- Seals the front part of the joint between a robot's deck and a side panel against rain.
- The deck's flange and the panel lie parallel, 1 mm apart. The strip is fixed to the flange before the panel goes on.
- The flange is 275 mm long and 22 mm deep, measured square to the panel's top edge. Its ends run at 76.5° to that edge, and its lower edge lies 20 mm below it.
- Beyond the flange the joint goes on for 25 mm at the nose end and 9 mm at the other, where the next strip begins. The notches between the deck's flanges are filled with silicone.
- One M4 screw passes through, 27 mm from the flange's nose end and 13 mm below the panel's edge. A steel washer, 10 mm across and 1 mm thick, sits round it in the gap.
- The panel comes off for repairs and goes back on the same strip.
- 200 a year, for left and right.

Closed-cell foam suits a joint that is opened and shut again: it takes up no water and springs back. At 1.5 mm thick it is squeezed by a third in the 1 mm gap, and the washer stops the screw from crushing it further.

The strip is a parallelogram, about 301 mm long and 22 mm wide, with its ends at the flange's own angle. It runs past the flange by about 17 mm at the nose and 8 mm at the other end. No metal backs the foam there, so these ends are not squeezed and do not seal by themselves. At the rear the silicone in the notch backs the strip. At the nose no further flange follows: silicone filled in behind the strip would be held by one flange only, and give way to the foam. The strip also ends about 7 mm short of the joint's nose end. By itself it would leave the 25 mm beyond the flange unsealed, so a bead of non-sag silicone closes them from outside once the panel is on. The bead is 35 mm long. Beyond the flange it bridges the 3.6 mm between the deck's edge and the panel; its last 10 mm lie over the flange and fill the gap down to the strip, so that no water gets in between the two. The bead is cut when the panel comes off, no deeper than the strip's top edge, and laid anew afterwards. The strip starts 2 mm below the panel's edge and stays out of sight. Of its width 18 mm lie on the flange; the lowest 4 mm hang free inside and do no harm.

The hole is 9.6 mm for a 10 mm washer. The foam grips the washer and holds it in place while the panel is fitted.

It is laser-cut from self-adhesive sheet. Left and right share one outline, but for the second side the sheet is turned over, so that the adhesive faces the flange.

The model, in CadQuery:

```python
"""Front seam seal. The origin is in the middle of the hole, halfway through the foam; x runs away from the nose, y up toward the panel's edge.
On the left side z points to the panel, on the right side to the flange."""

import cadquery as cq

SEAL_T = 1.5  # a sponge seal

END_X = 415
FOLD_Y = 112
DECK_Z, DECK_Y, DECK_FRONT = 539, 80, -115
WALL_Y = 137
CREASE_Z = 476
CREASE_NOSE = 443
FACET_SCREW = -365
TAIL_Z = DECK_Z - (FOLD_Y - DECK_Y) * (DECK_Z - CREASE_Z) / (WALL_Y - DECK_Y)
NOSE_Z = TAIL_Z - (CREASE_Z - CREASE_NOSE)
SEAM_DROP = 17
SEAM = (7 - END_X, DECK_FRONT - 1)  # the ends of the front seal behind a side panel's top edge


def deck_z(x):
    return DECK_Z + (NOSE_Z - DECK_Z) * (x - DECK_FRONT) / (-END_X - DECK_FRONT)


def crease_z(x):
    return CREASE_Z + (CREASE_NOSE - CREASE_Z) * (x - DECK_FRONT) / (-END_X - DECK_FRONT)


def on_facet(x, drop):
    """A point of the slanted facet, so far under the deck's edge."""
    z = deck_z(x) - drop
    return cq.Vector(x, (z - crease_z(x)) * (WALL_Y - DECK_Y) / (DECK_Z - CREASE_Z) - WALL_Y, z)


def facet(x):
    """The facet's face at one of its screws."""
    here = on_facet(x, 10)
    along = on_facet(x + 1, 10) - here
    return cq.Plane(origin=here, xDir=along, normal=along.cross(on_facet(x, 9) - here))


def make_seam_seal(front, rear):
    """Lies between the deck's flanges and a facet, with a hole for the screw's spacer."""
    face = facet(FACET_SCREW)
    top, bottom = 1.5, SEAM_DROP + 1.5
    corners = [
        face.toLocalCoords(on_facet(x, drop))
        for x, drop in ((front, top), (rear, top), (rear, bottom), (front, bottom))
    ]
    return (
        cq.Workplane("XY")
        .polyline([(p.x, p.y) for p in corners])
        .close()
        .extrude(SEAL_T / 2, both=True)
        .faces(">Z")
        .workplane(origin=(0, 0, 0))
        .hole(9.6)
    )


# Past the flange's nose end the foam doesn't seal: a bead of silicone, laid from outside, does.
result = make_seam_seal(*SEAM)
```
